The water tank of a window cleaning robot may be upright, sideways or upside down on the pane, and its spray must still be fed to the last few millilitres. This piece gathers the water from wherever it lies and hands it on.

- It lies on the tank's flat floor, which is parallel to the glass whichever way the robot is turned, inside a lip 1.5 mm high. The lip's inner corners, in mm from the robot's centre: (96.35,13.65), (96.35,-45.65), (106.7,-45.65), (118.15,-32.9), (118.15,13.65), all with radius 2.15.
- A support, 1.3 thick in x and 10.3 long in y, rises from the floor at (106,0).
- A porous strip stands over it from x=95.3 to 99.3, y=±5. Its free end is 1.7 above the floor and must be pressed lightly to take over the water.
- It must stay in place without glue while the tank is welded shut.
- Water with mild cleaner, no access later.
- 60,000 a year.

Water collects along whichever edge of the tank is lowest, so the piece has to reach every edge. A felt mat over the whole floor does that and carries the water by its own pores. It is cut from sheet on a steel-rule die, the cheapest way to make a flat soft shape.

The outline is 0.3 mm larger than the lip all round, 22.4 x 59.9 mm overall. The felt is squeezed at its edge and stays put without glue.

It is 2 mm thick. That brings its top 0.5 mm above the lip, and 0.3 mm above the strip's free end, so the two felts press together and water passes between them.

A slot of 3.2 x 12 mm lets the support through with about 0.8 mm or more on each side. The mat then drops in easily and does not ride up on the support.

CAD program (build123d, mm):

```python
"""Wick mat. Covers the tank's floor, and so stands in the water whichever way the robot lies on the pane."""

from build123d import *

RIB = 1.2
TANK = [(93.5, 16.5), (93.5, -48.5), (108, -48.5), (121, -34), (121, 16.5)]
TANK_WALL = 1.5
TANK_R = 5.0
SADDLE_X = 106.0
MAT_T = 2.0
FELT_SQUEEZE = 0.3


def oblong(length, width, radius=0.0, at=(0, 0)):
    with BuildSketch() as sketch:
        with Locations(at):
            RectangleRounded(length, width, radius) if radius else Rectangle(length, width)
    return sketch.sketch


def rounded(points, radius, inset=0.0):
    """A polygon with rounded corners."""
    with BuildSketch() as sketch:
        Polygon(*points, align=None)
        fillet(sketch.vertices(), radius)
        if inset:
            offset(amount=-inset)
    return sketch.sketch


TANK_LIP = TANK_WALL + 0.15
MAT_INSET, MAT_SLOT = TANK_LIP + RIB - FELT_SQUEEZE, (3.2, 12.0, 1.0)

with BuildPart() as mat:
    with BuildSketch():
        add(rounded(TANK, TANK_R, MAT_INSET))
        add(oblong(*MAT_SLOT, (SADDLE_X, 0)), mode=Mode.SUBTRACT)
    extrude(amount=MAT_T)

result = mat.part
```
